A drone that lands on its tail needs a filler between its two thin tail skins, so that they do not buckle. Millimetres: x forward from 2 ahead of the motor bases, y left, z from the skins' parting.

- Bond to both skins, 0.55 under their outer faces. On the centreline these stand at z +30/-29 at x -294, ±10 at x -448 and ±0.7 at x -603.
- Fit round a rigid hard point: a box from x -508 to -429, ±16.5 wide, with side wings that reach y ±39.5 at x -429. Two sleeves of 15 leave it, from (-455, ±25, 0) toward (-180, ±96, -14.3), and end 52 along. Above the parting, a round boss of 6.4 stands at (-452, 38), against the left wing.
- A landing shoe's tongue, 28 wide, ends at x -545. It pushes forward with 225 N.
- Webs stand at y ±107; other pieces begin at x -402.
- Keep it light: weight here upsets the balance. 200 a year.

The skins need support over a wide area for very little mass, so this is rigid bead foam, moulded in one piece. It narrows by 3 degrees each way from the parting, so both mould halves release.

The shoe's push cannot go through the foam alone. Behind a tongue 28 wide and less than 10 high, 225 N means over 0.8 MPa, which would crush light foam. The bonded skins must carry most of it, and the core's job is to hold them apart and straight. So the foam is solid for 36 behind the hard point, where the push comes in.

Farther out, one large window on each side saves weight. The rims left round it are 7 to 8 wide at the parting, enough to glue both skins to. The outline stands 0.5 off the hard point's box for glue.

CAD program (build123d, mm):

```python
"""Tail core. Lies round the hard point, and keeps the skins straight while they carry the tail shoe's load to it."""

import math
from functools import cache
from build123d import *

TAIL_X = -603  # the ground when it stands: tail, wingtips and feet end here
SKIN = 0.4
EDGE = 0.7  # half the thickness of every trailing edge
SKIN_BOND = 0.15  # glue line on a formed skin's free side and rim
BONDED = SKIN + SKIN_BOND
DRAFT = math.tan(math.radians(3))
ROOT_Y, KINK_Y, TIP_Y = 108, 330, 547
TIP_SKEW = 0.05  # the tip's inner edge runs outboard toward the tail
BROW_X = -4
SHOULDER_X = -63
HINGE_ROOT_X, HINGE_SWEEP = -294, 8.5
WING_ROWS = {
    ROOT_Y: (-6, SHOULDER_X, -472, (31, 37, 35, 26, 16, 5.5), (24, 25, 23, 20, 16, 9)),
    KINK_Y: (14, -55, -448, (20, 24, 19.5, 12, 5.5, 2.4), (16, 18, 17.5, 15, 11, 6)),
    TIP_Y: (-146, -190, -483, (11, 14, 13.5, 11.5, 8, 4.5), (11, 14, 13.5, 11.5, 8, 4.5)),
}
BODY_ROWS = {
    0: (65, SHOULDER_X, TAIL_X, (53, 56, 52, 41, 30, 10), (42, 46, 44, 37, 29, 10)),
    27: (62.5, SHOULDER_X, -570, (50.5, 53.5, 49, 38, 26.5, 9), (40, 44, 41.5, 34, 26, 9.5)),
    54: (60, SHOULDER_X, -537.5, (44, 48, 44, 34, 23, 8), (35, 38, 36, 29.5, 23, 9.2)),
    81: (57.5, SHOULDER_X, -505, (35.5, 40.5, 38, 29, 19.5, 6.5), (28, 30, 28.5, 24, 19.5, 9)),
    ROOT_Y: (55, *WING_ROWS[ROOT_Y][1:]),
}
BROW = {0: (44, 38), 27: (40.5, 35), 54: (37, 32), 81: (33.5, 29), ROOT_Y: (30, 26)}  # heights at BROW_X, above and below
TAIL_CORE = [(-508.5, 17), (-471, 17), (-457, 42.5), (-403, 47.5), (-403, 106.8), (-445, 106.8), (-544.8, 20)]  # one half
TAIL_WINDOW = [(-410, 55), (-410, 99), (-443, 99), (-500, 48), (-500, 25), (-476, 25), (-462, 50)]


def grown(points, by):
    """The polygon with every side moved out by so much."""
    ring = [Vector(p[0], p[1]) for p in points]
    turn = math.copysign(1, sum(a.cross(b).Z for a, b in zip(ring, ring[1:] + ring[:1])))
    normals = [(b - a).normalized().cross(Vector(0, 0, turn)) for a, b in zip(ring, ring[1:] + ring[:1])]
    moved = [p + (m + n) * (by / (1 + m.dot(n))) for p, m, n in zip(ring, normals[-1:] + normals, normals)]
    return [(p.X, p.Y) for p in moved]


def drafted(points, side, height, grow=0, slope=DRAFT):
    """A prism from the parting that narrows (or, with grow, widens) by its draft."""
    far = Wire.make_polygon([(*p, side * height) for p in grown(points, (1 if grow else -1) * slope * height)])
    return Solid.make_loft([Wire.make_polygon(points), far], ruled=True)


def with_image(points):
    """The outline of which the points are the left half."""
    return points + [(x, -y) for x, y in reversed(points)]


def hinge_x(y):
    """Where the wing's rear wall meets the chord plane."""
    return HINGE_ROOT_X - (y - ROOT_Y) * math.tan(math.radians(HINGE_SWEEP))


def station(y, side, lean=0, skew=0):
    """Gives the points of a half section at span y; a station that ends a moulding leans by its draft."""
    return lambda x, h: Vector(x, y + lean * DRAFT * h + skew * (hinge_x(TIP_Y) - x), side * h)


def wing_station(y, side, inset):
    return {ROOT_Y: station(y - inset, side, -1), TIP_Y: station(y, side, 0, TIP_SKEW)}.get(y, station(y, side))


def run(at, x0, x1, heights, slope0, slope1):
    """A smooth run from x0 aft to x1 through evenly spaced heights."""
    n = len(heights) - 1
    step = (x0 - x1) / n
    ways = [at(-step, slope * step) - at(0, 0) for slope in (slope0, slope1)]
    return Edge.make_spline([at(x0 - k * step, h) for k, h in enumerate(heights)], ways, parameters=list(range(n + 1)), scale=False)


def leading(at, x0, h0, x1, h1, slope):
    """The round nose of a section, from the leading edge to a shoulder that rises aft by slope."""
    reach = 0.55 * (x0 - x1)
    return Edge.make_bezier(at(x0, h0), at(x0, (h0 + h1) / 2), at(x1 + reach, h1 - slope * reach), at(x1, h1))


def runs(at, row, side, inset, split_x, sweep=1):
    """The front, middle and rear runs of a half section."""
    front, shoulder, trailing, *both = row
    h = [max(v - inset, -inset / 4) for v in (*both[0 if side > 0 else -1], EDGE)]
    step, last = (shoulder - split_x) / 4, (split_x - trailing - inset) / 2
    rise = 1.7 * (h[1] - h[0]) / step
    fall = ((h[4] - h[3]) / step * last + (h[5] - h[4]) / last * step) / (step + last)
    return [leading(at, front - inset * sweep, -inset / 2, shoulder, h[0], rise), run(at, shoulder, split_x, h[:5], rise, fall),
            run(at, split_x, trailing + inset, h[4:], fall, 0.8 * (h[6] - h[5]) / last)]


def closed(at, side, edges, inset, skirt):
    """Shuts a half section by a drafted rear wall and the parting. A room, or a tool's skirt, reaches past the parting."""
    start, end, below = edges[0] @ 0, edges[-1] @ 1, -(skirt or inset / 2)
    foot = at(end.X - DRAFT * (side * end.Z - below), below)
    lip = [Edge.make_line(at(start.X + DRAFT * skirt, below), start)] if skirt else []
    return Wire([*lip, *edges, Edge.make_line(end, foot), Edge.make_line(foot, (lip + edges)[0] @ 0)])


@cache
def body_half(side, inset=0, skirt=0):
    """The left half of the centre body; it runs on past the nose's seam, where it is trimmed."""
    sections, past = [], 12
    for y, row in BODY_ROWS.items():
        at = wing_station(y, side, inset)
        _, middle, rear = runs(at, row, side, inset, hinge_x(ROOT_Y))
        shoulder = middle @ 0
        brow = shoulder + (at(BROW_X, BROW[y][side < 0] - inset) - shoulder) * (1 + past / (BROW_X - SHOULDER_X))
        front = Edge.make_line(at(brow.X + DRAFT * side * brow.Z, -inset / 2), brow)
        sections.append(closed(at, side, [front, Edge.make_line(brow, shoulder), middle, rear], inset, skirt))
    return Solid.make_loft(sections)


def both_sides(left):
    return left.fuse(left.mirror(Plane.XZ))


@cache
def centre_half(side, inset=0):
    return both_sides(body_half(side, inset))


points = with_image(TAIL_CORE)
half = centre_half
inset = BONDED
holes = [[(x, s * y) for x, y in TAIL_WINDOW] for s in (1, -1)]

with BuildPart() as part:
    for side in (1, -1):
        foam = drafted(points, side, 25) & half(side, inset)
        add(foam.cut(*(drafted(hole, side, 25, grow=1) for hole in holes)) if holes else foam)

result = part.part
```
